Each remote has a left and a right shoulder button, pressed by the forefingers. One moulding should serve both, 400,000 a year. Sizes in mm for the right side, from the remote's centre; heights from the seam between its shells.

- Hinge: a fixed upright pin, 1.8 across, at (20.6, 26.9), free between z −4.2 and 4.2.
- Window in the shells: 8.4 high. The button's face follows the arc through (18.5, 29.5), (27, 31.3) and (36, 28.2). The window runs 0.8° past both ends of it.
- Switch: its plunger's face is at (30, 25.65), about z 0. It is pressed toward −y with 1.6 N and travels 0.25.
- A fixed rib stands 2.4 inside the arc near the free end, for hard pushes. It runs from z 1.1 upward, on the left side too; below it the room is free.

The button must not swing outward through its window. The left side is this one turned over about the remote's y axis.

To serve both sides the button is the same above and below its middle plane, so turning it over makes the left one. That plane is also the mould's parting line.

An eye 8 mm long turns on the pin in a 2.0 mm bore, with a lead-in at both ends. From it a curved face, 1.8 mm deep, fills the window. The face ends 2 degrees short of the window's edge, about 0.6 mm, because the free end moves toward that edge when pressed.

A stub, 1.4 mm square, meets the plunger 9.4 mm from the hinge. The switch's 0.25 mm is therefore 0.25 / 9.4 = 1.5 degrees of swing. The rib stands 0.6 mm behind the face, past that travel, so a hard push must first flex the button before the rib takes it.

A thin tail reaches behind the window's edge and keeps the button from swinging out. Eight ribs give the finger grip. ABS, injection moulded.

CAD program (FreeCAD, mm):

```python
"""Shoulder button. The right one, about the seam; turned over, it is the left one."""

import math
import FreeCAD as App
import Part
from FreeCAD import Vector

SIDE_SWITCH = (4.7, 3.5, 1.65)
SIDE_PLUNGER = 0.9
BUTTON_PLAY = 0.3  # it keeps a button from holding its switch down
SHOULDER_ARC, SHOULDER_H = [(18.5, 29.5), (27, 31.3), (36, 28.2)], 8.0
SHOULDER_HINGE, SHOULDER_PIN_D, SHOULDER_SWITCH = (20.6, 26.9), 1.8, (30.0, 23.0)
SHOULDER_END_RELIEF = 1.2  # degrees off the free end, which swings toward the edge of its window
SHOULDER_RIBS, SHOULDER_RIB_PITCH = 8, 5.2  # degrees along the arc


def turned(points, start=0, sweep=360):
    """A ring or sector about z, from its section as (r, z) corners."""
    corners = [Vector(x, 0, z) for x, z in points]
    section = Part.Face(Part.makePolygon(corners + corners[:1]))
    ring = section.revolve(Vector(0, 0, 0), Vector(0, 0, 1), sweep)
    return ring.rotated(Vector(0, 0, 0), Vector(0, 0, 1), start)


def shoulder_arc():
    """Centre, radius, and first and last angle of a shoulder button's face."""
    points = [Vector(x, y, 0) for x, y in SHOULDER_ARC]
    arc = Part.Circle(*points)
    ends = [p - arc.Center for p in (points[2], points[0])]
    return arc.Center, arc.Radius, *[math.degrees(math.atan2(p.y, p.x)) for p in ends]


centre, r, first, last = shoulder_arc()
h, tip = SHOULDER_H / 2, SHOULDER_SWITCH[1] + SIDE_SWITCH[1] / 2 + SIDE_PLUNGER
end = first + SHOULDER_END_RELIEF

button = turned([(r - 1.8, 0), (r - 1.75, -h), (r - 0.6, -h), (r - 0.15, -h + 0.8), (r + 0.1, 0), (r - 0.15, h - 0.8), (r - 0.6, h), (r - 1.75, h)], end, last - end).translated(centre)

parts = []
for i in range(SHOULDER_RIBS):  # ribs for the finger, their seams inside the button
    angle = first + 5 + i * SHOULDER_RIB_PITCH
    out = Vector(math.cos(math.radians(angle)), math.sin(math.radians(angle)), 0)
    rib = turned([(0, 0.3 - h), (0.5, 0.3 - h), (0.85, 0), (0.5, h - 0.3), (0, h - 0.3)], angle + 180)
    parts.append(rib.translated(centre + out * (r - 0.5)))

for start, back, front in ((end, r - 2.5, r - 1.7), (first - 5, r - 3.1, r - 1.7 - BUTTON_PLAY)):  # tail behind the wall
    tail = turned([(back, -0.6), (front, -0.6), (front, 0.6), (back, 0.6)], start, first + 7 - start)
    parts.append(tail.translated(centre))

# hinge eye and finger to the switch
hinge = Vector(SHOULDER_HINGE[0], SHOULDER_HINGE[1], 0)
parts.append(turned([(0, -h), (2.0, -h), (2.05, 0), (2.0, h), (0, h)], 90).translated(hinge))
parts.append(Part.makeBox(1.4, 4, 1.4, Vector(SHOULDER_SWITCH[0] - 0.7, tip, -0.7)))
button = button.multiFuse(parts)

bore = SHOULDER_PIN_D / 2 + 0.1
button = button.cut(turned([(0, -h), (bore + 0.4, -h), (bore + 0.05, 0.4 - h), (bore, 0), (bore + 0.05, h - 0.4), (bore + 0.4, h), (0, h)]).translated(hinge))

result = button.removeSplitter()
Part.show(result)
```
